- Backs up a screw that pushes a conveyor's bearing outward to tension its belts.
- Datum: the upright plate's face, and the shaft's centreline when the bearing is in its nominal setting.
- Bearing housing: bolted through slots to the same face, 13 mm thick at its ends. Its nearer end is 74 mm from the shaft.
- The housing travels from 5 mm toward the block to 20 mm away from it.
- Screw: M8 x 55, parallel to the plate, at the shaft's height.
- Push: up to 1.5 kN along the screw.
- It is set by hand with a key from the side away from the bearing.
- Dusty hall.
- Two to a machine, 24 a year.

The screw should meet the housing's end near the middle of its 13 mm thickness. The thread is therefore 8 mm from the plate, and the 8 mm screw bears between 4 and 12 mm.

A sawn piece of S235 flat bar with one tapped hole is enough. It is welded to the plate, so it needs no screws of its own. It is 20 mm long in the screw's direction, which gives 2.5 diameters of thread. It is 30 mm high and stands 20 mm off the plate.

The push tips the block with only 1.5 kN x 8 mm = 12 N m. Over the 20 x 30 mm foot that is 12 N m / 2000 mm³ = 6 MPa.

The block ends 11 mm from the housing in its nominal setting, so 6 mm is left when the housing is at its nearest.

The model, in build123d:

```python
"""Jack block. z = 0 is the plate's face, and the screw runs along x; x = 0 is the block's middle, 95 mm from the shaft's centreline in the nominal setting."""

from functools import cache
from math import radians, sin, tan
from build123d import *

X = (1, 0, 0)
Y = (0, 1, 0)
Z = (0, 0, 1)
JACK_BLOCK = (20, 30, 20)
JACK_OFF = 8


def at(p, z=Z, x=None):
    return Location(Plane(tuple(p), x_dir=x or (X if abs(z[0]) < 0.9 else Y), z_dir=z))


def outline(points):
    """A face through corners (x, y) or (x, y, radius)."""
    spots, corners = [Vector(p[0], p[1]) for p in points], []
    for i, p in enumerate(spots):
        r = points[i][2] if len(points[i]) > 2 else 0
        a, b = (spots[i - 1] - p).normalized(), (spots[(i + 1) % len(spots)] - p).normalized()
        half = radians(a.get_angle(b)) / 2
        corners.append((p + a * (r / tan(half)), p + (a + b).normalized() * (r / sin(half) - r), p + b * (r / tan(half))) if r else (p,))
    edges = []
    for here, after in zip(corners, corners[1:] + corners[:1]):
        edges += [Edge.make_three_point_arc(*here)] if len(here) > 1 else []
        edges += [Edge.make_line(here[-1], after[0])] if (here[-1] - after[0]).length > 1e-6 else []
    return Face(Wire(edges))


def oblong(x0, x1, y0, y1, r=0):
    return [(x0, y0, r), (x1, y0, r), (x1, y1, r), (x0, y1, r)]


def pegs(d, points, along, length, mode=Mode.ADD):
    with Locations(*[at(p, along) for p in points]):
        Cylinder(d / 2, length, align=(Align.CENTER, Align.CENTER, Align.MIN), mode=mode)


def holes(d, points, along, depth):
    pegs(d, points, along, depth, Mode.SUBTRACT)


def plate(corners, t, *drilled):
    """A flat piece with through holes, given as (diameter, points)."""
    with BuildPart() as p:
        with BuildSketch():
            add(outline(corners))
            for d, points in drilled:
                with Locations(*points):
                    Circle(d / 2, mode=Mode.SUBTRACT)
        extrude(amount=t)
    return p.part


def bar(w, h, length):
    return plate(oblong(-w / 2, w / 2, -h / 2, h / 2), length)


@cache
def make_jack_block():
    with BuildPart() as p:
        add(bar(*JACK_BLOCK))
        holes(8, [(-JACK_BLOCK[0] / 2, 0, JACK_OFF)], X, JACK_BLOCK[0])
    return p.part


result = make_jack_block()
```
